- Keeps a folded wiring card on the inside of a switch's door, where an electrician can pull it out by hand.
- The card is up to 90 mm high and 6 mm thick when folded. It slides in from the side.
- The door is 1.52 mm steel. Two M4 screws come through it, 113 mm apart on a vertical line, and take lock nuts 7 mm across flats on the inside.
- The door hangs upside down when open, and the card must stay in place then too.
- The only load is the card and the hand that pulls it.
- Dry indoor air, near live parts once the door is shut, so nothing may work loose.
- 2,000 a year, one in each unit.

A low bridge does the whole job: two feet on the door and a raised middle that the card slides under. The passage is 92.2 mm between the legs and 6.6 mm deep, so a 90 x 6 mm card goes in without force. The strap stands upright on the door, so the card rests on the lower leg. When the door hangs open, the other leg takes over.

The load is only paper, so DC01 of 0.76 mm is enough. The blank is laser-cut, bent and zinc plated.

The strap is 14 mm wide and 127 mm long. Each 4.5 mm hole sits 10 mm outside the middle of its leg, which leaves nearly 5 mm between the nut's corners and the bend, so the nut lies flat. Beyond the hole's centre the foot runs on for 7 mm and supports the nut all round.

The model, in FreeCAD:

```python
"""Card strap, drawn lying on its feet: x runs up the door, and z is the height above the door's inner face."""

import FreeCAD as App
import Part
from FreeCAD import Vector

LEAF = 0.76
CLEAR_4 = 4.5
STRAP_PITCH = 113
WIDTH = 14
RISE = 7  # height of the sheet's middle line along the top


def mirrored(half):
    return half + [(-x, z) for x, z in reversed(half)]


def bend_edges(shape, levels):
    """The edges across the strap at the given heights, without those at its ends."""
    return [
        e for e in shape.Edges
        if abs(e.BoundBox.YLength - WIDTH) < 0.01
        and e.BoundBox.XLength < 0.01
        and e.BoundBox.ZLength < 0.01
        and abs(e.CenterOfMass.x) < knee + LEAF
        and any(abs(e.CenterOfMass.z - z) < 0.01 for z in levels)
    ]


knee, end = STRAP_PITCH / 2 - 10, STRAP_PITCH / 2 + 7
half = [
    (knee + LEAF / 2, RISE + LEAF / 2),
    (knee + LEAF / 2, LEAF),
    (end, LEAF),
    (end, 0),
    (knee - LEAF / 2, 0),
    (knee - LEAF / 2, RISE - LEAF / 2),
]
points = [Vector(x, -WIDTH / 2, z) for x, z in mirrored(half)]
strap = Part.Face(Part.makePolygon(points + points[:1])).extrude(Vector(0, WIDTH, 0))

# inside of the bends, then outside
strap = strap.makeFillet(LEAF, bend_edges(strap, (LEAF, RISE - LEAF / 2)))
strap = strap.makeFillet(2 * LEAF, bend_edges(strap, (0, RISE + LEAF / 2)))

for x in (-STRAP_PITCH / 2, STRAP_PITCH / 2):
    strap = strap.cut(Part.makeCylinder(CLEAR_4 / 2, LEAF + 2, Vector(x, 0, -1)))

result = strap
Part.show(result)
```
